Both ends of a lift's travel need a cushioned stop with a firm end behind it. Two work side by side at the bottom and two at the top; one design should serve all four places, 160 a year.

The stop stands on a vertical 12 mm aluminium plate, which can be drilled and screwed through from behind. Measure outward from the plate's face. The carriage's edge is a strip 23 mm thick whose middle is 39.5 mm out. It should first touch a rubber buffer (20 mm diameter, 15 mm long, M6 x 18 stud) and come to a hard stop 5 mm later.

A guide rail 20 mm wide stands 15.5 mm out from the plate, in line with the stop. It ends 12 mm beyond the point of first touch at the bottom, 8 mm at the top.

There is 22 mm of room to each side of the rail's centre line, and 63 mm outward. If the drive runs on at its peak, each stop takes 1,250 N.

The rubber gives the first 5 mm, then metal must meet metal. I put the buffer in a collar 10 mm high, so 5 mm of its 15 stands proud. The pocket is 28 mm wide, which lets the 20 mm rubber bulge. The carriage's edge lands on the collar's two sides, about 300 mm², so 1,250 N presses with only 4 MPa.

The body is 38 mm wide, 57 mm deep and 20 mm high, with an M6 thread through it for the buffer's stud. The collar stops 21 mm short of the plate, so the rail's end fits in behind it at top and bottom alike.

The load acts 39 mm out and makes 49 N m. Two M6 screws from behind, 10 mm from the block's edge, each pull with about 2.4 kN, and their threads are 15 mm deep. Aluminium 6061-T6 is milled with the collar up, and the foot is tapped in a jig.

The model, in CadQuery:

```python
"""Stop block. Its origin lies on the face of the plate (the spine), at half the body's height, and -y points outward. SPINE_FRONT and BUMPER_Y count from a plane 70 mm in front of that face. The collar round the bumper is the hard stop; the bumper has room to bulge in it."""

import cadquery as cq

PITCH = {3: 0.5, 4: 0.7, 5: 0.8, 6: 1, 8: 1.25, 10: 1.5}
TAP_DRILL = {3: 2.5, 4: 3.3, 5: 4.2, 6: 5, 8: 6.8, 10: 8.5}

SPINE_FRONT = 70
STOP_BLOCK_H, STOP_SCREW_X, BUMPER_H, BUMPER_Y = 20, 9, 15, 31
BUMPER_STROKE, BUMPER_POCKET = 5, 28  # a pair takes 1050 N and 2.6 J; then the carriage lands on the stop blocks' collars


def tapped(plane, points, m, depth):
    """A blind thread; the tap drill runs three pitches further."""
    holes = cq.Workplane(plane).pushPoints(points)
    thread = holes.circle(m / 2).extrude(depth)
    drill = holes.circle(TAP_DRILL[m] / 2).extrude(depth + 3 * PITCH[m])
    return thread.union(drill)


h, collar, bumper = STOP_BLOCK_H, BUMPER_H - BUMPER_STROKE, (0, BUMPER_Y - SPINE_FRONT)
stop = (
    cq.Workplane("XY", origin=(0, 0, -h / 2))
    .box(38, 57, h + collar, centered=(True, False, False))
    .translate((0, -57, 0))
    .edges("|Z and <Y")
    .fillet(8)
)
# clears the rail's end
stop = stop.cut(
    cq.Workplane("XY", origin=(0, -21, h / 2)).box(38, 21, h / 2, centered=(True, False, False))
)
bumper_seat = cq.Workplane("XY", origin=(*bumper, h / 2))
stop = stop.cut(bumper_seat.circle(BUMPER_POCKET / 2).extrude(collar))
stop = stop.cut(bumper_seat.circle(6 / 2).extrude(-h))
stop = stop.cut(tapped("XZ", [(STOP_SCREW_X, 0), (-STOP_SCREW_X, 0)], 6, 15))

result = stop
```
